- Strain relief for two leads on a moving heater, so that they bend only in their loop and not at the joints. Datum: heater's centre, z down from the flat underside of its insulator.
- Two M3 threads lie above the insulator at x 27.5 and 34, y 27 mm.
- The leads hang straight down with their backs at x 19: one 3.5 mm thick at y 20, one 2 mm at y 27. A 2.5 mm cable tie holds both, 10 mm down.
- The lift moves 14 mm; the loop pulls with a few newtons.
- The heater's block reaches 99 °C.
- Room: the part hangs in a slot from x 10 to 39 and y 13 to 34.
- 300 pieces a year.

The leads need a flat back to lie against and a place where the tie can't slip. An angle of 304 sheet gives both and doesn't mind the heat. It is laser cut and bent once.

The foot lies under the insulator from x 19 to 38 and takes two screws, so the tab can't turn. The other leg drops 15 mm, with its face at x 19 where the leads hang.

Two notches, 3 mm high, leave a neck of 10.5 mm at the tie's height. The 2.5 mm tie lies in them and can't slide up or down. The neck runs from y 18 to 28.5, just past both leads, so the tie draws them against the metal.

The sheet is 1.21 mm thick, and a few newtons don't trouble it. The tab is tumbled after cutting, because a sharp edge would work into the leads' insulation.

The model, in CadQuery:

```python
"""Lead tab."""

import cadquery as cq

CLEAR = {3: 3.4, 4: 4.5, 5: 5.5, 6: 6.6}  # clearance holes by thread
TAB_X, TAB_Y, TAB_T, TAB_DROP, TAB_SCREWS = (19, 38), (16, 33), 1.21, 15, [(27.5, 27), (34, 27)]
TAB_NECK, TIE_Z, TIE_W = (18, 28.5), -10, 2.5

face, end = TAB_X
bend = 2 * TAB_T  # outside radius; the inside radius is TAB_T

tab = (
    cq.Workplane("XZ", origin=(0, TAB_Y[0], 0))
    .moveTo(end, 0)
    .lineTo(face + bend, 0)
    .tangentArcPoint((face, -bend), relative=False)
    .lineTo(face, -TAB_DROP)
    .lineTo(face + TAB_T, -TAB_DROP)
    .lineTo(face + TAB_T, -bend)
    .tangentArcPoint((face + bend, -TAB_T), relative=False)
    .lineTo(end, -TAB_T)
    .close()
    .extrude(-(TAB_Y[1] - TAB_Y[0]))
)

for notch in ((TAB_Y[0] - 2, TAB_NECK[0]), (TAB_NECK[1], TAB_Y[1] + 2)):  # the tie lies in these
    tab = tab.cut(
        cq.Workplane("YZ", origin=(face, (notch[0] + notch[1]) / 2, TIE_Z))
        .rect(notch[1] - notch[0], TIE_W + 2 * 0.25)
        .extrude(TAB_T)
        .edges("|X")
        .fillet(0.5)
    )

tab = tab.copyWorkplane(cq.Workplane("XY")).pushPoints(TAB_SCREWS).hole(CLEAR[3], TAB_T)

result = tab
```
